On a small quadcopter each motor drives its propeller through one pair of spur gears, and this is the motor's gear, needed 400,000 times a year. It must turn an acetal wheel of 39 teeth at a third of its own speed, on centres 7.8 mm apart: module 0.3, 20° pressure angle, profile shift −0.3, 0.1 mm of backlash in all. Measured from the motor's front face, the wheel's teeth lie between 1.0 and 2.8 mm, a bearing boss takes the first 0.6 mm, and a rib of the cover stands at 3.65 mm. The shaft is 1.0 mm across, lightly knurled, and ends at 3.2 mm. The gear runs dry at up to 37,800 rpm with 0.82 mN m, and sees 2.7 mN m when the propeller is blocked. It is fitted first; the 7 mm motor is then pushed into its housing by the face round the gear.

A third of 39 gives 13 teeth. At 20° so few teeth are undercut unless shifted by at least (17 − 13) / 17 = 0.24, so I use +0.3. That cancels the wheel's −0.3 and keeps the centres at 7.8 mm.

PA6 runs quietly and dry against acetal, better than acetal on itself. It is moulded, with teeth and bore in the same mould half, so that they run true at this speed.

A blocked propeller puts 2.7 / 1.95 = 1.4 N on a tooth. Over the wheel's 1.8 mm width, with a form factor of 0.3, that is about 9 MPa, which nylon carries.

The gear is 2.5 mm wide and overlaps the wheel by 0.3 mm or more at each side (still 0.1 mm when thrust lifts the wheel), so small errors in pressing on don't cost contact. It ends 0.1 mm short of the motor's boss.

The bore is 0.95 mm, 0.05 mm tight on the knurl, with a lead-in toward the motor. At 4.7 mm over the teeth it leaves a ring of the motor's face free to push on.

The model, in FreeCAD:

```python
"""Pinion. z = 0 is the end away from the motor, 3.2 mm from the motor's front face; z runs toward the motor."""

import math
import FreeCAD as App
import Part
from FreeCAD import Vector

MODULE = 0.3
PINION_Z = 13
SHIFT = 0.3
BACKLASH = 0.1
MOTOR_SHAFT = 1.0
PINION_WIDE = 2.5
PINION_TIGHT = 0.05


def lean(degrees):
    return math.tan(math.radians(degrees))


def polar(angle, radius):
    return Vector(radius * math.cos(math.radians(angle)), radius * math.sin(math.radians(angle)), 0)


def pin(d, z0, z1, draft=0.7):
    """A boss or core pin, d across at z0, that narrows toward z1 (or widens, with a negative draft)."""
    base, axis, long = Vector(0, 0, z0), Vector(0, 0, z1 - z0), abs(z1 - z0)
    if draft:
        return Part.makeCone(d / 2, d / 2 - long * lean(draft), long, base, axis)
    return Part.makeCylinder(d / 2, long, base, axis)


def teeth(count, shift):
    """The outline of an involute spur gear, 20 degrees, with a tooth on +x."""
    pitch = MODULE * count / 2
    base = pitch * math.cos(math.radians(20))
    tip = pitch + MODULE * (1 + shift)
    root = pitch - MODULE * (1.35 - shift)
    low = max(base, root)

    def involute(r):
        a = math.acos(min(base / r, 1))
        return math.tan(a) - a

    def half(r):
        thick = MODULE * (math.pi / 2 + 2 * shift * lean(20)) - BACKLASH / 2
        return math.degrees(thick / (2 * pitch) + involute(pitch) - involute(r))

    def at(r, s, k):
        return polar(360 * k / count + s * half(r), r)

    edges = []
    for k in range(count):
        if low > root:
            edges.append(Part.LineSegment(at(root, -1, k), at(low, -1, k)).toShape())
        edges.append(Part.Arc(at(low, -1, k), at((low + tip) / 2, -1, k), at(tip, -1, k)).toShape())
        edges.append(Part.LineSegment(at(tip, -1, k), at(tip, 1, k)).toShape())
        edges.append(Part.Arc(at(tip, 1, k), at((low + tip) / 2, 1, k), at(low, 1, k)).toShape())
        if low > root:
            edges.append(Part.LineSegment(at(low, 1, k), at(root, 1, k)).toShape())
        middle = polar(360 * (k + 0.5) / count, root - 0.02)
        edges.append(Part.Arc(at(root, 1, k), middle, at(root, -1, k + 1)).toShape())
    return Part.Face(Part.Wire(edges))


pinion = teeth(PINION_Z, SHIFT).extrude(Vector(0, 0, PINION_WIDE))
pinion = pinion.cut(pin(MOTOR_SHAFT - PINION_TIGHT, 0, PINION_WIDE, draft=0))
pinion = pinion.cut(pin(MOTOR_SHAFT + 0.25, PINION_WIDE, PINION_WIDE - 0.3, draft=30))

result = pinion
Part.show(result)
```
